- Seat on a robot's flat deck for a battery pack that is changed by hand, without tools, several times a day.
- Datum: the pack's centre on the deck; x along the pack, in mm.
- The seat is stuck to the deck with double-sided tape.
- The pack is 91 x 61 x 23 and weighs under 0.2 kg. Four magnets, 10 across, lie flush in its underside at (±38.5, ±9.5).
- A rim 61.4 x 25.4, with 8 mm corners, stands 1.1 out of the underside, about the centre. The lowest 0.3 of its outer edge is bevelled, at 25° to the deck.
- The pack arrives along x, sliding on the deck, and leaves the same way after one end is lifted.
- A sensor hangs 26.6 above the deck, so seat, pack and lift must fit below that.
- It must hold the pack when the robot rolls over, and stop it from sliding in a crash.
- Indoors, handled by children. 2,000 a year.

The magnets need steel, so the plate is DC01, cut flat and zinc plated against rust.

It is a frame of 90 × 40 mm with a 62 × 26 mm window. The rim drops into the window with 0.3 mm a side, and that takes the sideways knocks; the magnets only hold the pack down. At 1.2 mm, the plate is 0.1 mm thicker than the rim is deep. The rim therefore clears the deck and the magnets sit right on the steel. Seat, pack and a 1.1 mm lift come to 25.3 mm, or 25.4 mm with 0.1 mm of tape, under the sensor's 26.6 mm.

The window leaves 14 mm of steel at each end for the 10 mm magnets.

A square edge would stop the arriving pack, so both ends are ground to a 20° ramp that starts 0.15 mm above the plate's underside. The tape may be up to 0.1 mm thick: the ramp then starts 0.25 mm above the deck, and the rim's 0.3 mm bevel still rides up it. The ramp is 2.9 mm long and slopes away under the outer 1.4 mm of each magnet, which costs a little pull. The hold in a roll-over is to be tested.

The model, in CadQuery:

```python
"""Battery plate."""

import math
import cadquery as cq

PLATE, PLATE_WINDOW = (90, 40, 1.2), (62, 26)  # what the magnets hold on to
RAMP_ANGLE, RAMP_LAND = 20, 0.15  # the pack slides up the plate's bevelled end


def rounded_plate(length, width):
    return cq.Workplane("XY").rect(length, width).extrude(PLATE[2]).edges("|Z").fillet(4)


plate = rounded_plate(*PLATE[:2]).cut(rounded_plate(*PLATE_WINDOW))

end, ramp = PLATE[0] / 2, (PLATE[2] - RAMP_LAND) / math.tan(math.radians(RAMP_ANGLE))
bevel = (
    cq.Workplane("XZ")
    .polyline([(end, RAMP_LAND), (end, PLATE[2]), (end - ramp, PLATE[2])])
    .close()
    .extrude(PLATE[1], both=True)
)

result = plate.cut(bevel).cut(bevel.mirror("YZ"))
```
